- Where it sits: between a suction fan's underside and the roof of the air duct below it, in a floor robot.
- The duct's roof has a 28 mm hole and is flat out to 40.2 mm diameter.
- The fan's inlet is 26 mm across, on the same axis, in a flat face wider than the roof.
- The faces are 2 mm apart once the fan is screwed to its own posts.
- It must stop leakage at 13 kPa and pass on little of the vibration of a 56,000 rpm rotor.
- Clean, filtered air; not opened in normal use.
- Needed: 300,000 a year.

The posts fix the 2 mm gap, so the gasket has only to fill it and carries no weight. I use 3 mm closed-cell foam, squeezed by a third; open-cell foam would still leak at that squeeze. That takes up the height tolerance of posts, duct and fan together, and soft foam passes little vibration into the duct's thin roof.

The ring's hole is 28 mm, equal to the duct's, so no foam stands in the air stream. Outside it is 40 mm, just within the flat part of the roof. That gives a sealing land 6 mm wide, twice the foam's thickness, so the ring stays flat and isn't easily drawn in by the suction.

It is a plain ring cut from sheet with a steel-rule die.

The model, in CadQuery:

```python
"""Fan gasket."""

import cadquery as cq

FAN_INLET = 28

ring = cq.Workplane("XY").circle((FAN_INLET + 12) / 2).circle(FAN_INLET / 2).extrude(3)

result = ring
```
